- Floor of the open equipment cage under a facade-washing drone. It carries the radio and ties down a few leads.
- All positions are x, y from the craft's centre, in mm.
- Hangs from four 8 mm posts with M4 threads in their ends, at x = -106 and 102, y = ±71.
- Radio on top: 58 × 126 mm, 0.26 kg, centred at x = 139, y = 0, with M4 threads in its base at x = 119 and 159, y = ±50.
- A side panel's foot bolts on from below with M4 at x = 52 and 80, y = -67.
- The valve's lead comes up at x = -24, y = 30 through a grommet made for an 8 mm hole in a 2 mm panel.
- The jet's mist settles here, so water must not stand on it.
- 200 a year.

The load is a radio of a quarter of a kilogram and some leads, so a flat laser-cut sheet of 6061, 2.28 mm thick and anodised, does the job without any bends.

It measures 292 × 152 mm, from x = -120 to 172, which takes in the posts and the whole radio. Twelve slots, 14 mm wide and mostly 88 long, stand in two blocks between the posts. They let the water out there and remove about a third of the sheet's area; round the radio the sheet is closed, and water has to run off its edges. The bars between them are 6 mm wide, handy for tying leads.

One slot is 30 mm shorter than the rest. That leaves a solid land round the 8 mm hole for the valve lead's grommet, which needs an unbroken edge. All screw holes are 4.5 mm, for M4 with some room, since posts, radio and panel all meet in this one sheet.

The part in build123d (millimetres):

```python
"""Cage floor."""

import math
from build123d import *

SHEET = 2.28
CLEAR = {2.5: 2.9, 3: 3.4, 4: 4.5, 6: 6.6}
CAGE_FRONT = -120
CAGE_BACK = 172
CAGE_W = 152
PILLARS = [(x, y) for x in (-106, 102) for y in (-71, 71)]
CAGE_SLOT, CAGE_SLOT_X, CAGE_SLOT_Y = (88, 14), (-50, 46), (-50, -30, -10, 10, 30, 50)
VALVE_LEAD_AT = (-24, 30)
VALVE_LEAD_HOLE = 8
VALVE_LEAD_LAND = 30
PANEL_SCREWS = (52, 80)
PANEL_SCREW_Y = -67
LINK_X = 139
LINK_SCREWS = [(LINK_X + x, y) for x in (-20, 20) for y in (-50, 50)]


def outline(points):
    """A face through corners (x, y), or (x, y, radius) where the corner is rounded."""
    face = Face(Wire.make_polygon([p[:2] for p in points]))
    for x, y, r in (p for p in points if len(p) == 3):
        face = face.fillet_2d(r, [min(face.vertices(), key=lambda v: math.hypot(v.X - x, v.Y - y))])
    return face if face.normal_at().Z > 0 else -face


def window(x0, x1, y0, y1, r=0):
    return outline([(x, y, r) if r else (x, y) for x, y in ((x0, y0), (x1, y0), (x1, y1), (x0, y1))])


PANEL_BOLTS = [(x, PANEL_SCREW_Y) for x in PANEL_SCREWS]

with BuildPart() as floor:
    with BuildSketch():
        add(window(CAGE_FRONT, CAGE_BACK, -CAGE_W / 2, CAGE_W / 2, 5))
        for x, y in ((x, y) for x in CAGE_SLOT_X for y in CAGE_SLOT_Y):
            land = VALVE_LEAD_LAND * (x == CAGE_SLOT_X[0] and y == VALVE_LEAD_AT[1])
            with Locations((x - land / 2, y)):
                RectangleRounded(CAGE_SLOT[0] - land, CAGE_SLOT[1], 4, mode=Mode.SUBTRACT)
        with Locations(VALVE_LEAD_AT):
            Circle(VALVE_LEAD_HOLE / 2, mode=Mode.SUBTRACT)
        with Locations(*PILLARS, *PANEL_BOLTS, *LINK_SCREWS):
            Circle(CLEAR[4] / 2, mode=Mode.SUBTRACT)
    extrude(amount=SHEET)

result = floor.part
```
